The mast of a greenhouse robot folds forward for transport. Upright, it is held by two hand knobs, each screwed down into the top of a frame pipe. This part gives the knob something to pull on inside the pipe.

Measured down from the pipe's top end:
- The pipe is bored 20.5 mm to a depth of 38 mm. Below that its bore is 20 mm, which leaves a small step.
- A 10 mm thick bracket lies on the pipe's end. The knob's M8 stainless stud, 25 mm long, passes through it.
- An M5 screw enters radially, 26 mm down, to hold the part.
- The knob must clamp the bracket against the pipe, not against this part.
- Pull: 1.6 kN, from a 150 N push at the mast's top taken by one knob.
- Damp air; opened by hand again and again.
- 60 a year.

The stud ends 15 mm below the pipe's top, so the thread has to start close to it. I make a plug 20.3 mm across and 36 mm long that stands on the step with its top 2 mm below the pipe's end. The knob then draws the plug up against the cross screw, and the bracket is squeezed onto the pipe alone. Standing on the step also holds the cross hole at the right height for its screw.

The M8 thread is 14 mm deep and takes 13 mm of stud. Its drill ends nearly 4 mm above the M5 cross hole, which is tapped right through. The pull puts 1,600 / 12.7 mm² = 126 MPa of shear on the M5 screw's core.

Aluminium threads would wear under a hand knob in damp air. Stainless 303 turns cleanly from bar, and its sulphur makes it less likely to gall on the stainless stud. The lower edge is broken by only 0.1 mm, so that it still finds the small step.

The part in OpenSCAD (millimetres):

```openscad
// Lock plug. Heights count from the pipe's top end, z up. The knob draws it up against its cross screw, and so clamps the bracket on the pipe's end.

$fn = 96;

PITCH = 1.25;  // ISO 261 coarse thread, M8
LEAD_IN = 0.5;
REAR_SCREW_Z = 330;
POST_TOP = 356;
LOCK_PLUG = [20.3, 36];
LOCK_PLUG_SUNK = 2;
LOCK_TAP = 14;

d = LOCK_PLUG[0];
length = LOCK_PLUG[1];
top = -LOCK_PLUG_SUNK;
eps = 0.01;

// Revolves [diameter, z] corners about z.
module turned(profile) {
    rotate_extrude()
        polygon([for (p = profile) [p[0] / 2, p[1]]]);
}

// Hole down from the origin, open at the top.
module hole(d, depth) {
    translate([0, 0, -depth])
        cylinder(d = d, h = depth + eps);
}

// Blind thread, with three pitches of drilled hole below it.
module tapped(d, depth) {
    hole(d, depth);
    hole(d - PITCH, depth + 3 * PITCH);
}

difference() {
    turned([
        [0, top],
        [d - 1, top],
        [d, top - LEAD_IN],
        [d, top - length + 0.1],
        [d - 0.2, top - length],
        [0, top - length]
    ]);

    translate([0, 0, top])
        tapped(8, LOCK_TAP);

    translate([0, 0, REAR_SCREW_Z - POST_TOP])
        rotate([90, 0, 0])
            cylinder(d = 5, h = d + 2 * eps, center = true);
}
```
